A folding drone arm is locked by a sprung 5 mm bolt that crosses the hinge's seam, and a finger on the arm's edge must be able to push it back. All on one axis and measured from the seam into the arm: the bolt's end stands at 2.4 mm and may be driven back 2.8 at most; a 3.1 mm hole leads through the hinge plate; a lug with its outer face at 14.5 has its edge 2 mm beside the axis; a 4.6 mm guide hole starts at 18.3; and the finger dish's floor lies at 26.6. The spring resists with 3.5 N, rising to about 6.5, the part must stay captive when the arm is open or folded, and 200 are needed a year.

Everything here lies on one axis, so I turn it from 7075-T6 bar, which is light and hard enough for a 3 mm rod, and anodise it.

The rod starts at 2.4 mm, against the bolt, and has 0.05 mm of play all round in the plate's hole. A 5.8 mm collar, 1 mm thick, sits behind the 4.6 mm guide hole and keeps the pusher captive. Its front face is at 17.3, so it lands on the lug after 2.8 mm. The bolt is clear after 2.4. The collar overlaps the lug by 0.9 mm, while the rod passes it with 0.5 to spare.

Pressed fully, the rod stands 0.4 mm across the seam. The 0.5 mm chamfer on its end lets the turning arm push it back instead of jamming.

The 4 mm head ends at 29.7, some 3 mm above the dish's floor, and remains just proud of it at full travel.

The part in build123d (millimetres):

```python
"""Lock pusher."""

from build123d import *

ARM_SCREW = (-2.5, 12)
LUG = (5, 11)
LOCK_BITE = 2.4
LOCK_TRAVEL = 2.8
PUSHER_ROD, PUSHER_COLLAR, PUSHER_HEAD, PUSHER_TIP = 3, (5.8, 1), 4, 29.7
PUSHER_SEAT = ARM_SCREW[1] + LUG[0] / 2 + LOCK_TRAVEL + PUSHER_COLLAR[1]  # pressed, the collar lands on the lug


def turned(points):
    """A solid about z from (radius, z) points."""
    with BuildPart() as part:
        with BuildSketch(Plane.XZ):
            Polygon(*points, align=None)
        revolve(axis=Axis.Z)
    return part.part


BOLT_NOSE = 0.5

r, collar, head, step = PUSHER_ROD / 2, PUSHER_COLLAR[0] / 2, PUSHER_HEAD / 2, PUSHER_SEAT - PUSHER_COLLAR[1]
with BuildPart() as pusher:
    add(turned([(0, LOCK_BITE), (r - BOLT_NOSE, LOCK_BITE), (r, LOCK_BITE + BOLT_NOSE), (r, step), (collar, step), (collar, PUSHER_SEAT), (head, PUSHER_SEAT), (head, PUSHER_TIP - BOLT_NOSE), (head - BOLT_NOSE, PUSHER_TIP), (0, PUSHER_TIP)]))

result = pusher.part
```
